- A cart's drawbar swings on this bolt, under a clevis.
- Datum: the clevis's upper face, on the bolt's axis; the bolt goes down from there.
- Stack to pass: clevis 5 mm, washer 2 mm, drawbar 4 mm; clevis and drawbar are powder coated. Holes are 16.5 mm.
- Below: a washer 3 mm thick with a 13 mm hole, then an M12 locknut 14.4 mm high.
- The nut will be fully tightened by the buyer, and the joint must still turn freely.
- Above: 53 mm between the clevis's flanges. A 10 mm tilt bolt crosses 41 mm behind the axis, 21 mm up.
- Load: 13 kN of shear at the end of the swing.
- Rain and soil; 20,000 a year.

A tight nut and a free joint call for a shoulder. The lower washer's 13 mm hole can't pass over it, so the nut clamps washer against shoulder and never squeezes the plates. The shoulder is 12 mm long for an 11 mm stack. The 1 mm of play leaves room for the coats.

At 16 mm diameter the shoulder has 201 mm² and sees 65 MPa in shear. It has 0.5 mm of play in the holes.

The M12 end is 20 mm long: 3 mm of washer, 14.4 mm of nut, and 2.6 mm to show that the nut is fully on. Its tip has a 1 mm chamfer. The head is a 22 mm hexagon, 10 mm high, which leaves room for a socket between the flanges.

At 20,000 a year it is cold headed from C10C and the thread is rolled. The head takes about 21 mm of 16 mm wire, 1.3 diameters, an easy upset. Zinc plating keeps the shoulder smooth.

The part in CadQuery (millimetres):

```python
"""Swivel bolt. z = 0 is the underside of the head, 1 mm above the clevis's upper face with the play under the head."""

import math

import cadquery as cq

REAR_T = 4  # the drawbar's thickness at the bolt
CLEVIS_T = 5
SHOULDER_D = 16
SWIVEL_WASHER = 2
SWIVEL_PLAY = 1  # under the head, so that the tight nut leaves the coated plates free to turn
SHOULDER_L = CLEVIS_T + SWIVEL_WASHER + REAR_T + SWIVEL_PLAY
SWIVEL_THREAD, SWIVEL_THREAD_L, SWIVEL_AF, SWIVEL_HEAD = 12, 20, 22, 10


def turned(corners):
    return cq.Workplane("XZ").polyline(corners).close().revolve(360, (0, 0), (0, 1))


def hexagon(flats, high):
    return (
        cq.Workplane("XY")
        .polygon(6, flats / math.cos(math.pi / 6))
        .extrude(high)
        .intersect(turned([(0, 0), (0.6 * flats, 0), (0.6 * flats, high - 0.07 * flats), (0.48 * flats, high), (0, high)]))
    )


shoulder = cq.Workplane("XY").circle(SHOULDER_D / 2).extrude(-SHOULDER_L)
thread = (
    cq.Workplane("XY")
    .circle(SWIVEL_THREAD / 2)
    .extrude(-(SHOULDER_L + SWIVEL_THREAD_L))
    .faces("<Z")
    .edges()
    .chamfer(1)
)

result = hexagon(SWIVEL_AF, SWIVEL_HEAD).union(shoulder).union(thread)
```
